A flat seal is needed between two halves of an air cylinder, for slightly oily air at 6.5 bar. Radii from the cylinder's axis, angles from +x, mm.

1. It lies in a recess Ø160 and 1.2 deep, which the other half closes metal to metal. The bore opens to Ø131.2 there, and the seal must stay out of it.
2. Two Ø4.2 air ducts cross the joint at R72, 254 and 286°. Both must be sealed from the outside, the second also from the bore; a channel 6 wide under the seal, with its round end at R75, joins the first to it.
3. Also crossing: M6 screws in 6.6 holes at R73 (15, 67, 113, 165, 195, 238, 302, 345°); 6 mm pins at R74.5 (0, 180°); 9 mm bolt holes at R74.5 (30, 150, 270°); 8.5 mm switch grooves at R75 (210, 330°); a switch notch 14 wide from R69.5 out, 47°.
4. 600 a year.

Nitrile sheet stands oil, and a steel-rule die cuts the whole outline in one stroke. At 1.5 thick in a 1.2 recess it is squeezed by a fifth. Squeezed rubber has to go somewhere: the ring runs from Ø135 to Ø155, which leaves 1.9 free inside and 2.5 outside. The 10 mm wide ring spreads to 10 × 1.5 / 1.2 = 12.5, 1.25 each way, so it stays out of the bore. From Ø133 it would not: 11 mm of rubber spreads to 13.75, about 1.4 each way, and with only 0.9 free inside it would stand some 0.5 into the bore.

Only the two air holes are closed, at Ø5, with 3 mm of rubber round them, 2 mm towards the bore. Outside the first, only 2.5 mm of it is clamped, as the channel beneath reaches R75. Everything else is a slot open to the rim. A closed hole round an M6 screw would leave a sliver of about 1 mm outside it, and the bolt holes would break through the edge anyway. The pressure is held by the unbroken band inside the slots, which is 2 mm wide at its narrowest, beside the switch notch. That is still enough: squeezed by a fifth, nitrile with a modulus of about 5 MPa presses with some 1 MPa, against the air's 0.65.

The cut-outs for pins, bolts, ducts and notch have extra room, so the sheet drops on without being stretched.

CAD program (CadQuery, mm):

```python
"""Gasket."""

import math

import cadquery as cq

JAW_ANGLES = (90, 210, 330)
SIDE_ANGLES = (30, 150, 270)
BOLT_R = 74.5
MOUNT_D = 9
GASKET_BORE, GASKET_D, GASKET_T = 135, 155, 1.5  # squeezed, it spreads 1.25 each way and stays out of the cylinder's bore
GASKET_ROOM = 0.4  # a side at ducts, bolts and the notch; half of it a side at the pins
COVER_SCREW_R = 73
COVER_SCREW_ANGLES = (15, 67, 113, 165, 195, 238, 302, 345)
COVER_HOLE_D = 6.6
DOWEL_ANGLES, DOWEL_D = (0, 180), 6  # the pins that cross the joint
PORT_ANGLES = (254, 286)
DUCT_R, DUCT_D = 72, 4.2
NOTCH_ANGLE = 47
NOTCH_W = 14
C_SLOT_D = 4.2
C_SLOT_R = 71.6
SENSOR_ANGLES = JAW_ANGLES[1:]


def ring(r, angles):
    """Points on a circle."""
    return [(r * math.cos(math.radians(a)), r * math.sin(math.radians(a))) for a in angles]


gasket = (
    cq.Workplane("XY")
    .circle(GASKET_D / 2)
    .circle(GASKET_BORE / 2)
    .pushPoints(ring(DUCT_R, PORT_ANGLES))
    .circle(DUCT_D / 2 + GASKET_ROOM)
    .extrude(GASKET_T)
)

for r, angles, width in ((COVER_SCREW_R, COVER_SCREW_ANGLES, COVER_HOLE_D), (BOLT_R, DOWEL_ANGLES, DOWEL_D + GASKET_ROOM),
                         (BOLT_R, SIDE_ANGLES + SENSOR_ANGLES, MOUNT_D + 2 * GASKET_ROOM)):
    # open to the outside
    slot = cq.Workplane("XY").center(r + MOUNT_D / 2, 0).slot2D(MOUNT_D + width, width).extrude(GASKET_T)
    for angle in angles:
        gasket = gasket.cut(slot.rotate((0, 0, 0), (0, 0, 1), angle))

notch = (
    cq.Workplane("XY")
    .box(NOTCH_W, NOTCH_W + 2 * GASKET_ROOM, GASKET_T, centered=(False, True, False))
    .translate((C_SLOT_R - C_SLOT_D / 2, 0, 0))
    .rotate((0, 0, 0), (0, 0, 1), NOTCH_ANGLE)
)

result = gasket.cut(notch)
```
